Inside a four-stage gearbox, this shaft takes torque from one wheel and passes it on through a pinion. Datum: the front bearing's inner face; z runs to the rear.

- Plain bearings: 6.00 mm bore, 7 mm long, inner faces at z 0 and 29.5, each with a 0.5 mm thrust washer. Allow about 0.4 mm of end play in all.
- Driven wheel: 42 teeth, module 0.8, shift −0.3, 22.4 mm away, z 1.5 to 10.5. Ratio 3; tooth force 443 N.
- Driving wheel on this shaft: 9.00 mm bore, z 11.5 to 17, tooth force 157 N. Its bore is slotted for a 2 mm cross pin at z 14.25.
- A neighbouring wheel's rim passes 5.6 mm from the axis, z 18 to 22.5.
- 32 r/min, greased, 3,000 a year.

The pinion is cut on the shaft: 14 teeth, 13.3 mm across the tips. A shift of +0.3 avoids undercut, which would start below about +0.18. Its teeth see 443 / (9 × 0.8 × 0.30) = 205 MPa, so I use 16MnCr5, turned, hobbed and case-hardened, with journals and wheel seat ground.

The wheel seat is 9.02 mm, a 0.02 mm press. It lies below the 9.68 mm tooth root, so the hob runs out freely and the ends of the teeth form the wheel's shoulder. A 2 mm cross hole under the wheel takes the pin, which backs up the press.

Behind the wheel the shaft drops to 7.5 mm and clears the neighbour's rim by 1.8 mm.

The journals are 5.96 mm. The front one carries at most 440 N, 4.2 mm from its shoulder, which bends it to about 89 MPa. The shoulders stand 28.1 mm apart and leave 0.4 mm between the washers.

The model, in CadQuery:

```python
"""Third shaft. The model's z starts at the shaft's front end, 6.3 mm in front of the brief's datum with the end play shared equally.

Sizes that end in _AT are stations from a plane 59 mm in front of that datum.
"""

from math import acos, cos, degrees, pi, radians, sin, tan
import cadquery as cq


def polar(radius, angle):
    return (radius * cos(radians(angle)), radius * sin(radians(angle)))


class Gear:
    """Involute teeth; shift in modules."""

    def __init__(self, module, teeth, shift=0):
        self.module = module
        self.teeth = teeth
        self.shift = shift

    @property
    def pitch_d(self):
        return self.module * self.teeth

    @property
    def tip_d(self):
        return self.pitch_d + 2 * self.module * (1 + self.shift)

    @property
    def root_d(self):
        return self.tip_d - 4.5 * self.module


LEAD_IN = 0.3
PRESS = 0.02
RUN = 0.04
PRESSURE_ANGLE = 20
SHIFT, BACKLASH = 0.3, 0.05
PINION = Gear(0.8, 14, SHIFT)
PINION_AT = (59.7, 70.5)
WHEEL_AT = (70.5, 76)
WHEEL_BORE = 9
PIN_D = 2
PIN_AT = sum(WHEEL_AT) / 2
JOURNAL_D, JOURNAL_L, IDLER_D, END_PLAY = 6, 7, 7.5, 0.2
COLLAR_T = 1
SHIM_T = 0.5
BUSH_SEAT_AT = 58
PLATE_AT = 89.5
SHOULDER_AT = (BUSH_SEAT_AT + COLLAR_T + SHIM_T + END_PLAY, PLATE_AT - COLLAR_T - SHIM_T - END_PLAY)
IDLER_AT = SHOULDER_AT[0] - JOURNAL_L


def stepped(start, steps, chamfer=LEAD_IN):
    """(diameter, z) along a shaft from its (diameter, end) steps; every standing corner is chamfered."""
    points = []
    for k, (d, end) in enumerate(steps):
        for z, other, inward in ((start, k - 1, 1), (end, k + 1, -1)):
            if 0 <= other < len(steps) and d < steps[other][0]:
                corner = [(d, z)]
            else:
                corner = [(d - 2 * chamfer, z), (d, z + inward * chamfer)]
            points += corner[::inward]
        start = end
    return points


def tooth_gap(gear, start, end):
    """One gap of a gear between two z, centred on +x."""
    alpha = radians(PRESSURE_ANGLE)
    base = gear.pitch_d / 2 * cos(alpha)
    half_tooth = (pi / 2 + 2 * gear.shift * tan(alpha)) / gear.teeth - BACKLASH / gear.pitch_d + tan(alpha) - alpha
    low, high = gear.root_d / 2 + 0.22 * gear.module, gear.tip_d / 2 + 0.1 * gear.module

    def flank(radius, side):
        roll = acos(min(base / radius, 1))
        return polar(radius, side * degrees(pi / gear.teeth - half_tooth + tan(roll) - roll))

    radii = [low + (high - low) * k / 6 for k in range(7)]
    return (
        cq.Workplane("XY", origin=(0, 0, start))
        .moveTo(*flank(low, -1))
        .spline([flank(r, -1) for r in radii[1:]], includeCurrent=True)
        .threePointArc((high, 0), flank(high, 1))
        .spline([flank(r, 1) for r in radii[-2::-1]], includeCurrent=True)
        .threePointArc((gear.root_d / 2, 0), flank(low, -1))
        .close()
        .extrude(end - start)
    )


journal, (front, rear) = JOURNAL_D - RUN, SHOULDER_AT
steps = [
    (journal, front),
    (PINION.tip_d, PINION_AT[1]),
    (WHEEL_BORE + PRESS, WHEEL_AT[1]),
    (IDLER_D, rear),
    (journal, rear + JOURNAL_L),
]
outline = stepped(0, [(d, end - IDLER_AT) for d, end in steps])

shaft = (
    cq.Workplane("XZ")
    .polyline([(d / 2, z) for d, z in outline] + [(0, outline[-1][1]), (0, 0)])
    .close()
    .revolve(360, (0, 0, 0), (0, 1, 0))
)

# a tooth stands on +x
gap = tooth_gap(PINION, *(z - IDLER_AT for z in PINION_AT))
for k in range(PINION.teeth):
    shaft = shaft.cut(gap.rotate((0, 0, 0), (0, 0, 1), 360 * (k + 0.5) / PINION.teeth))

pin_hole = (
    cq.Workplane("YZ", origin=(0, 0, PIN_AT - IDLER_AT))
    .circle(PIN_D / 2)
    .extrude(WHEEL_BORE, both=True)
)

result = shaft.cut(pin_hole)
```
